Design one standard length of trough for the energy chains of a travelling machine. Ten lengths in a row make 29.8 m. Measure from the middle of the floor.

- Supports: at 745 mm each way along, M6 at 100 mm each side. The last length has one support at 977.5 mm instead.
- Chain: 318 mm wide, 90 mm high; the returning run may slide on the lower one. Fixed ends at 400 mm each way along, M6 at 60 mm each side.
- Glide bars: M6 at 250 mm along and 147 mm to each side.
- Cables rise through the floor in two bundles, 150 mm each way along, each needing a 230 mm opening.
- Joint plates: M5, on one outer wall, 30 mm from each end, 85 and 195 mm up.

Chains and cables weigh about 25 kg/m. Any length must fit any place. Sixty a year, indoors.

One pattern for every place means that each length carries all the holes, used or not. The laser cuts them in the flat, so this adds no set-up; only the four M5 holes are then tapped.

The trough is 3 mm S235 sheet, folded to a U 330 mm wide, 280 mm high and 2,980 mm long. Inside it measures 324 mm, which guides the 318 mm chain with 3 mm on each side. Two runs stacked are 180 mm high, so the walls still stand about 97 mm above them.

The two cable openings are 240 mm, to take an edge grommet. They leave only 45 mm of floor on each side, so the walls must do the carrying. With its own 21 kg/m the trough bears 0.45 kN/m. The longest span is in the last length, 745 + 977.5 = 1,722 mm. That makes 167 N·m, and the two walls alone see 2.1 MPa.

The ends stay open, so that lengths butt together and the chain runs through.

The model, in OpenSCAD:

```openscad
// X trough. Every length has the holes for the chains' fixed ends, the glide bars and the last length's own support.

$fn = 96;
EPS = 0.1;

function grid(xs, ys) = [for (x = xs, y = ys) [x, y]];
function spaced(pitch, count, middle = 0) = [for (k = [0 : count - 1]) middle + pitch * (k - (count - 1) / 2)];

CLEAR_6 = 6.6;
BAY = 6000;
END_BAY = 4750;
LAST_COLUMN = 2 * END_BAY + 3 * BAY;
TUBE = 400;
CROSS_Y = -900;
END_PLATE_THICK = 20;
RUN_START = CROSS_Y + TUBE / 2 + END_PLATE_THICK;
TROUGH_SHEET = 3;
X_TROUGH = [330, 280, 2980];
TROUGH_GAUGE = 200;
TROUGH_SCREWS = grid(spaced(TROUGH_GAUGE, 2), spaced(X_TROUGH[2] / 2, 2));
SPLICE_SCREWS = grid(spaced(60, 2), spaced(110, 2));
FEED_HOLE = 240;
FEED_HOLES = spaced(300, 2);
GLIDE_SCREWS = spaced(500, 2);
TROUGH_ARM_THICK = 15;
X_CHAIN_WIDE = 318;
CHAIN_SCREWS = spaced(120, 2);
CHAIN_SIDE = 24;
X_CHAIN_FIXED = 400;
GLIDES = spaced(X_CHAIN_WIDE - CHAIN_SIDE, 2);

X_TROUGHS = spaced(X_TROUGH[2], 10, RUN_START + 5 * X_TROUGH[2]);
LAST_ARM = LAST_COLUMN - CROSS_Y + (TUBE + TROUGH_ARM_THICK) / 2; // the last length's own support, on the same scale as X_TROUGHS
LAST_SCREWS = grid(spaced(TROUGH_GAUGE, 2), [LAST_ARM - X_TROUGHS[9]]);

wide = X_TROUGH[0];
high = X_TROUGH[1];
long = X_TROUGH[2];
spots = concat(
    TROUGH_SCREWS,
    LAST_SCREWS,
    grid(CHAIN_SCREWS, spaced(2 * X_CHAIN_FIXED, 2)),
    grid(GLIDES, GLIDE_SCREWS)
);

// Plain holes that go down from z = 0.
module holes(spots, d, depth) {
    for (p = spots)
        translate([p[0], p[1], -depth - EPS])
            cylinder(d = d, h = depth + 2 * EPS);
}

function bend_radius(thick) = thick < 6 ? thick : 1.5 * thick;

// A block that stands on y = 0, with its two lower corners rounded.
module round_bottomed(wide, high, r) {
    hull() {
        for (s = [-1, 1])
            translate([s * (wide / 2 - r), r])
                circle(r);
        translate([-wide / 2, r])
            square([wide, high - r]);
    }
}

// A folded U along z that stands on y = 0, by its outer sizes.
module tray(wide, high, long, thick) {
    r = bend_radius(thick);
    linear_extrude(height = long, center = true)
        difference() {
            round_bottomed(wide, high, r + thick);
            translate([0, thick])
                round_bottomed(wide - 2 * thick, high, r);
        }
}

difference() {
    tray(wide, high, long, TROUGH_SHEET);

    // The patterns (x, z) go through the floor.
    rotate([90, 0, 0]) {
        holes(spots, CLEAR_6, TROUGH_SHEET);
        holes(grid([0], FEED_HOLES), FEED_HOLE, TROUGH_SHEET, $fn = 240);
    }

    // Splice screws, through one side at both ends.
    translate([wide / 2, 0, 0])
        rotate([90, 0, 90])
            holes([for (s = SPLICE_SCREWS) [high / 2 + s[1], sign(s[0]) * long / 2 - s[0]]], 5, TROUGH_SHEET);
}
```
